- Upper bearing for a servo's output shaft, held in the plastic roof of the housing.
- Datum: underside of the roof, z = 0, up positive.
- Seat in the roof: 8.00 across, 2.1 deep, with a small lead-in; above it a 6.4 hole for the shaft.
- Shaft: nylon journal 5.9 across, up to z 1.95. Its shoulder, 6.3 across, lies at z -0.9 and needs 0.25 of end play. Damp air swells the nylon by up to 0.7%.
- Stops under the roof begin 4.6 mm from the axis.
- Side load up to 105 N at stall; the shaft swings 100 degrees each way at about 375 deg/s, in silicone grease.
- It must stay in place when the roof is lifted off. Yearly need: 200,000.

The ring separates a nylon shaft from a housing plastic that would make a poor bearing. Acetal slides well on nylon and hardly swells, and a ring this simple moulds quickly.

It is 8.04 across for the 8.00 seat, so it presses in and stays with the roof. A 0.3 chamfer starts it. The flange, 9 across and 0.65 thick, bears on the roof's underside and takes upward thrust from the shoulder, leaving the 0.25 of end play. It stays inside the stops at 4.6.

The bore is 6.02, or 0.12 over the journal. Pressing in can close it by up to 0.04, and swelling adds 5.9 x 0.007 = 0.04 to the shaft, so at least 0.04 remains at nominal sizes.

Over the full 2.6 length, 105 N gives 105 / (5.9 x 2.6) = 6.8 MPa, acceptable at this slow swing. Seat and bore are formed in one mould half and run true to each other.

The model, in CadQuery:

```python
"""Bearing ring, with z = 0 at the flange's lower face, 0.65 below the roof's underside, and up positive.

CASE_H, SHOULDER_Z and RING_Z are heights above the servo's base.
"""

import cadquery as cq

CASE_H = 36
TOP_WALL = 1.05
END_PLAY = 0.25
SHOULDER_Z = 34.05
RING_BORE = 6.02
RING_D = 8.04
RING_L = 2.6
RING_Z = SHOULDER_Z + END_PLAY
RING_FLANGE_D, RING_FLANGE_T = 9, CASE_H - TOP_WALL - RING_Z  # the flange lies between the roof and the output's shoulder

ring = (
    cq.Workplane("XY")
    .circle(RING_FLANGE_D / 2)
    .extrude(RING_FLANGE_T)
    .union(cq.Workplane("XY").circle(RING_D / 2).extrude(RING_L))
    .faces(">Z")
    .edges()
    .chamfer(0.3)
    .faces(">Z")
    .workplane()
    .hole(RING_BORE)
)

result = ring
```
